- Closes the top of a can-shaped robot body, 49 mm long and 52 mm across. All positions from the middle of the wheel axis: x along it, y rearward, z up.
- Lower shell, at z = 0: M2 x 6 screws into inserts at (±28, ±12); locating cones, 4.4 mm wide and 1.2 high, at (±28, 17.5).
- Servos: 12.2 mm wide, up to z = 6.1, passing out through both ends. Upper tabs: inner faces at x = ±19.75, 2 x 8 tapping screws at z = 8.6, tips at z = 10.85. Each pushes inward with 35 N.
- Ranger: board 45 x 20 x 1.6 mm, front at y = -12.3; 16 mm cans at x = ±13.
- Rear access: 2 mm switch knob, its centre moving from x = 1.9 to 3.9 at z = 3.8, infrared lens at x = -6.7, z = 6.6, charging socket at x = 13.3 on a 9.4 mm tongue, lamp at x = 20.2.
- Wires arch up to z = 21.
- Wheels: cups that turn round the shell screws, 52.5 mm across inside, open at x = ±25.75; their walls round the servo horns start at x = ±33.25.
- Fitted blind over the ranger; 50 a year, no moulds.

This shell comes down over parts already in place, so every slot opens at the seam. The ranger's slot is flared by 1 mm all round to catch the board while it is out of sight. Conical seats in the rear lugs then settle the shell on the lower one.

It is printed in PLA with the seam on the bed. The 3 mm lugs lie flat on the bed, and the supports under the dome come out through the open side.

Two stays, 8 mm wide, hang from the dome to meet the servos' upper tabs. Behind each tab the stay is 6 mm deep. The 35 N push bends it most at the dome, 15.4 mm above the screw, where stay and end wall together are 10.75 mm deep: 35 x 15.4/154 = 3.5 MPa, low even across printed layers.

At the rear, the knob and the charging socket get notches open to the seam, since both are already there when the shell goes on. The lens gets a 5 mm window and the lamp a 2 mm one.

CAD program (FreeCAD, mm):

```python
"""Upper shell."""

import math

import FreeCAD as App
import Part
from FreeCAD import Vector

FIT = 0.3  # clearance a side in printed pockets
LEAD_IN = 0.4
FUNNEL = (1, 1.4)  # across, along: the wider lead-in of the slots that guide the upper shell home
RIB = 1.5  # inner ribs, three beads
BODY_D = 52
BODY_L = 49
BODY_CHAMFER = 0.4
WALL = 2
END_WALL = 1.6
BODY_R = BODY_D / 2
ROOM_R = BODY_R - WALL
END_X = BODY_L / 2
ROOM_X = END_X - END_WALL
EYE_PITCH = 26
EYE_D = 16.6
EYE_EDGE_R = 1.4
RELIEF_D = 20.2
RELIEF_DEPTH = 0.4
COLLAR_Y = -20  # inner end of the collars that carry the cans
WHEEL_W = 11.5
WHEEL_GAP = 1.25
DISC_T = 2
FACE_X = END_X + WHEEL_GAP + WHEEL_W
SCREW_CLEAR_D = 2.4
PILOT_D = 1.6
LUG_L = 7
LUG_W = 7
LUG_Y = 12
UPPER_LUG_T = 3
REAR_LUG_W = 12.6  # the rear lugs also carry a locating cone
LUG_CORNER_R = 3
CONE_D, CONE_H, CONE_Y = 4.4, 1.2, 17.5  # 45 degrees
LUG_X = END_X + LUG_L / 2
LUG_SPOTS = [(i * LUG_X, j * LUG_Y) for i in (-1, 1) for j in (-1, 1)]
CONE_SPOTS = [(i * LUG_X, CONE_Y) for i in (-1, 1)]
SERVO_L = 23
SERVO_W = 12.2
OUTPUT_H = 30
TAB_SPAN = 32.5
TAB_Z = 16
TAB_PITCH = 28
SERVO_NEAR = SERVO_W / 2
SERVO_MID = SERVO_L / 2 - SERVO_NEAR
HORN_FLOOR = 1.5  # outer face to the end of the spline
HORN_X = FACE_X - DISC_T
SERVO_X = HORN_X - HORN_FLOOR - OUTPUT_H
TAB_X = SERVO_X + TAB_Z
UPPER_SCREW_Z = -SERVO_MID + TAB_PITCH / 2
CRADLE_L = 6
CRADLE_X = TAB_X - CRADLE_L
CHEEK_Y = SERVO_W / 2 + FIT
DRIVER_SLOT_W = 4.6
STAY_W = 8  # the stay carries the screw of the servo's upper tab
RANGER_H = 20
RANGER_T = 1.6
CAN_H = 12
CAN_FRONT_Y = -24.3
RANGER_Y = CAN_FRONT_Y + CAN_H
BOARD_T = 1.6
BOARD_Y = (6.8, 23.5)
SWITCH_AT = (2.9, 20.6)
RECEIVER_AT = (-6.7, 19.2)
PORT_AT = (13.3, 21.9)
TONGUE_W = 9.4
LAMP_WINDOW_D = 2
PORT_MOUTH = (6.9, 1.85)
PORT_WALL = 0.3
PORT_H = PORT_MOUTH[1] + 2 * PORT_WALL
SWITCH_H = 4.4
KNOB_W = 2
SWITCH_TRAVEL = 2
LENS_Z = 5
WINDOW_D = 5
ORIGIN = Vector(0, 0, 0)
X_AXIS, Y_AXIS, Z_AXIS = Vector(1, 0, 0), Vector(0, 1, 0), Vector(0, 0, 1)


def row(count, pitch):
    """Evenly spaced places, centred on zero."""
    return [(k - (count - 1) / 2) * pitch for k in range(count)]


def block(xs, ys, zs):
    """A box between the given faces."""
    size = [abs(b - a) for a, b in (xs, ys, zs)]
    return Part.makeBox(*size, Vector(min(xs), min(ys), min(zs)))


def end_blocks(xs, ys, zs):
    """The same box at both ends of the body."""
    return [block([side * x for x in xs], ys, zs) for side in (-1, 1)]


def barrel(radius, length):
    """A cylinder along the body's axis, centred on the origin."""
    return Part.makeCylinder(radius, length, Vector(0, 0, -length / 2)).rotated(ORIGIN, Y_AXIS, 90)


def eye_cylinders(radius, y, length):
    """A cylinder on the axis of each eye, from y toward the front."""
    cylinder = Part.makeCylinder(radius, length).rotated(ORIGIN, X_AXIS, 90)
    return [cylinder.translated(Vector(x, y, 0)) for x in row(2, EYE_PITCH)]


def slot_outline(low, high, mouth, floor, flare=(LEAD_IN, LEAD_IN)):
    """A slot between low and high that runs from its flared mouth to its floor, on the XZ plane."""
    across, along = flare
    throat = mouth + (along if floor > mouth else -along)
    points = [(low - across, mouth), (low, throat), (low, floor), (high, floor), (high, throat), (high + across, mouth)]
    points.append(points[0])
    return Part.Face(Part.makePolygon([Vector(x, 0, z) for x, z in points]))


def slot_through_ends(outline):
    """The slot turned to run along the whole body."""
    profile = outline.rotated(ORIGIN, Z_AXIS, 90).translated(Vector(-END_X, 0, 0))
    return profile.extrude(Vector(BODY_L, 0, 0))


def tab_screw_holes(z):
    """At both ends of a shell: the pilot for a servo's screw, and a way for the driver that opens toward the axis."""
    r = DRIVER_SLOT_W / 2
    arc = Part.Arc(Vector(TAB_X, -r, z), Vector(TAB_X, 0, z + r), Vector(TAB_X, r, z)).toShape()
    sides = Part.makePolygon([
        Vector(TAB_X, r, z),
        Vector(TAB_X, r, z - DRIVER_SLOT_W),
        Vector(TAB_X, -r, z - DRIVER_SLOT_W),
        Vector(TAB_X, -r, z),
    ])
    way = Part.Face(Part.Wire([arc] + sides.Edges)).extrude(Vector(END_X - TAB_X, 0, 0))
    pilot = Part.makeCylinder(PILOT_D / 2, CRADLE_L, Vector(CRADLE_X, 0, z), X_AXIS)
    return [hole.rotated(ORIGIN, Z_AXIS, angle) for angle in (0, 180) for hole in (way, pilot)]


def screw_lugs(thickness):
    """The four screw lugs, up from the seam plane."""
    strips = []
    for front, width in ((-LUG_Y - LUG_W / 2, LUG_W), (LUG_Y - LUG_W / 2, REAR_LUG_W)):
        strip = block((-END_X - LUG_L, END_X + LUG_L), (front, front + width), (0, thickness))
        corners = [e for e in strip.Edges if e.BoundBox.ZLength > thickness / 2]
        strips.append(strip.makeFillet(LUG_CORNER_R, corners))
    body = block((-END_X, END_X), (-BODY_R, BODY_R), (0, thickness))
    return Part.makeCompound(strips).cut(body)


def half_can():
    """What both shells share, dome up: wall, end walls, eyes with their collars, and the ranger's guides."""
    relief = Part.makeCompound(eye_cylinders(RELIEF_D / 2, 0, BODY_D))
    relief = relief.cut(barrel(BODY_R - RELIEF_DEPTH, BODY_L))

    room = barrel(ROOM_R, 2 * ROOM_X)
    room = room.cut(eye_cylinders(EYE_D / 2 + WALL, COLLAR_Y, BODY_R))
    guide_y = (RANGER_Y - FIT - WALL, RANGER_Y + RANGER_T + FIT + WALL)
    room = room.cut(end_blocks((ROOM_X - RIB, ROOM_X), guide_y, (0, BODY_R)))

    # for the ranger's board, flared on all four sides
    slot = slot_through_ends(slot_outline(RANGER_Y - FIT, RANGER_Y + RANGER_T + FIT, 0, RANGER_H / 2 + FIT, FUNNEL))
    slot = slot.common(slot_outline(-ROOM_X, ROOM_X, 0, RANGER_H, FUNNEL).extrude(Vector(0, -BODY_R, 0)))

    can = barrel(BODY_R, BODY_L)
    can = can.makeChamfer(BODY_CHAMFER, [e for e in can.Edges if isinstance(e.Curve, Part.Circle)])
    can = can.cut(relief)
    can = can.cut(eye_cylinders(EYE_D / 2, COLLAR_Y, BODY_R))
    mouths = [
        e for e in can.Edges
        if all(
            v.Y < COLLAR_Y - 1 and abs(math.hypot(abs(v.X) - EYE_PITCH / 2, v.Z) - EYE_D / 2) < 0.01
            for v in e.Vertexes
        )
    ]
    can = can.makeFillet(EYE_EDGE_R, mouths)
    can = can.common(block((-BODY_L, BODY_L), (-BODY_D, BODY_D), (0, BODY_D)))
    return can.cut(room).cut(slot)


stays = Part.makeCompound(end_blocks((CRADLE_X, ROOM_X), row(2, STAY_W), (SERVO_NEAR + FIT, BODY_R)))
stays = stays.common(barrel(BODY_R - WALL / 2, BODY_L))

shell = half_can().fuse(stays).removeSplitter()

# Notches over the servos; seats and screw holes for their upper tabs
shell = shell.cut(slot_through_ends(slot_outline(-CHEEK_Y, CHEEK_Y, 0, SERVO_NEAR + FIT)))
seat = slot_outline(TAB_X, ROOM_X, SERVO_NEAR + FIT, TAB_SPAN / 2 - SERVO_MID + 2 * FIT, (2 * LEAD_IN, 2 * LEAD_IN))
seat = seat.translated(Vector(0, -CHEEK_Y, 0)).extrude(Vector(0, 2 * CHEEK_Y, 0))
shell = shell.cut([seat, seat.mirror(ORIGIN, X_AXIS)])
shell = shell.cut(tab_screw_holes(UPPER_SCREW_Z))

# Screw lugs, and seats for the lower shell's cones
shell = shell.fuse(screw_lugs(UPPER_LUG_T)).removeSplitter()
shell = shell.cut([
    Part.makeCone(CONE_D / 2 + FIT, CONE_D / 2 - CONE_H, CONE_H + FIT, Vector(x, y, 0)) for x, y in CONE_SPOTS
])
shell = shell.cut([Part.makeCylinder(SCREW_CLEAR_D / 2, UPPER_LUG_T, Vector(x, y, 0)) for x, y in LUG_SPOTS])

# At the rear: notches for the switch's knob and the charge socket, windows for the receiver and the charge lamp
rear_y = BOARD_Y[1] - WALL
half = (KNOB_W + SWITCH_TRAVEL) / 2 + 2 * FIT
knob_notch = slot_outline(SWITCH_AT[0] - half, SWITCH_AT[0] + half, 0, BOARD_T + (SWITCH_H + KNOB_W) / 2 + 2 * FIT)
receiver_window = Part.makeCylinder(WINDOW_D / 2, BODY_R, Vector(RECEIVER_AT[0], rear_y, BOARD_T + LENS_Z), Y_AXIS)
half = TONGUE_W / 2 + FIT
port_notch = slot_outline(PORT_AT[0] - half, PORT_AT[0] + half, 0, BOARD_T + PORT_H + 2 * FIT)
lamp_r = LAMP_WINDOW_D / 2
lamp_at = Vector(PORT_AT[0] + half + RIB + lamp_r, rear_y, BOARD_T + lamp_r)
lamp_window = Part.makeCylinder(lamp_r, BODY_R, lamp_at, Y_AXIS)
notches = [n.translated(Vector(0, rear_y, 0)).extrude(Vector(0, BODY_R, 0)) for n in (knob_notch, port_notch)]
shell = shell.cut(notches + [receiver_window, lamp_window])

result = shell.removeSplitter()
Part.show(result)
```
